- Seals a cable outlet to the flat top of a motor housing against splash and dust.
- Datum: midway between the outlet's two M3 screws, which stand at x = ±14.5; y runs toward the motor's front.
- Housing: a window 17.6 x 7 mm with round ends, centred at (0, -2.8), must stay open for leads and an earth tag. The housing ends at y = -9.5.
- Outlet: a flat foot 39 x 19 mm, centred on the datum, cut back to y = 5.5 between x = -8.5 and 8.5, with an opening from x = -9 to 9 and y = -6.5 to 1.5.
- The joint closes to 0.4 mm.
- Warm metal, about 105 °C at full load; traces of oil.
- 30,000 a year.

A flat joint with two screws needs only a flat seal, cut from sheet with a steel-rule die. Nitrile withstands oil and is cheap; at 105 °C it runs a little above the 100 °C usual for long service. The common grade would harden early and lose its squeeze, so the sheet must be of a heat-resistant, peroxide-cured grade rated for 120 °C.

The sheet is 0.5 mm thick and closes to 0.4, a squeeze of a fifth. The outline is 39 x 15.6 mm, as long as the foot, and is shifted 1.5 mm to the rear. There it ends at y = -9.3, just short of the housing's edge, and leaves 2.8 mm of clamped rubber behind the outlet's opening, the narrowest place.

The window repeats the housing's 17.6 x 7 mm, so no rubber lies over the leads or under the earth tag. Two 3.4 mm holes let the screws pass and keep the gasket in place while the outlet is fitted. The outer corners are rounded to 1.5 mm.

The part in FreeCAD (millimetres):

```python
"""Power outlet gasket."""

import FreeCAD as App
import Part
from FreeCAD import Vector

M3_CLEAR = 3.4
OUTLET_AT = 77
OUTLET_BASE = (39, 19, 2.5)
OUTLET_BOX = (22, 14, 13.4)
OUTLET_SHIFT = 1.5
OUTLET_SCREWS = 29
OUTLET_WINDOW = (17.6, 7)
OUTLET_WINDOW_AT = 79.8
GASKET_T = 0.5
GASKET_R = 1.5
OUTLET_GASKET = (OUTLET_BASE[0], OUTLET_BOX[1] + 1.6)

# Rounded plate
length, width = OUTLET_GASKET
gasket = Part.makeBox(length, width, GASKET_T,
                      Vector(-length / 2, -OUTLET_SHIFT - width / 2, 0))
corners = [e for e in gasket.Edges if e.BoundBox.ZLength > GASKET_T / 2]
gasket = gasket.makeFillet(GASKET_R, corners)

# Slotted window
r = OUTLET_WINDOW[1] / 2
x = OUTLET_WINDOW[0] / 2 - r
y = OUTLET_AT - OUTLET_WINDOW_AT
window = Part.Wire([
    Part.LineSegment(Vector(-x, y - r, 0), Vector(x, y - r, 0)).toShape(),
    Part.Arc(Vector(x, y - r, 0), Vector(x + r, y, 0), Vector(x, y + r, 0)).toShape(),
    Part.LineSegment(Vector(x, y + r, 0), Vector(-x, y + r, 0)).toShape(),
    Part.Arc(Vector(-x, y + r, 0), Vector(-x - r, y, 0), Vector(-x, y - r, 0)).toShape(),
])
gasket = gasket.cut(Part.Face(window).extrude(Vector(0, 0, GASKET_T)))

# Screw holes
for sx in (-OUTLET_SCREWS / 2, OUTLET_SCREWS / 2):
    gasket = gasket.cut(Part.makeCylinder(M3_CLEAR / 2, GASKET_T, Vector(sx, 0, 0)))

result = gasket
Part.show(result)
```
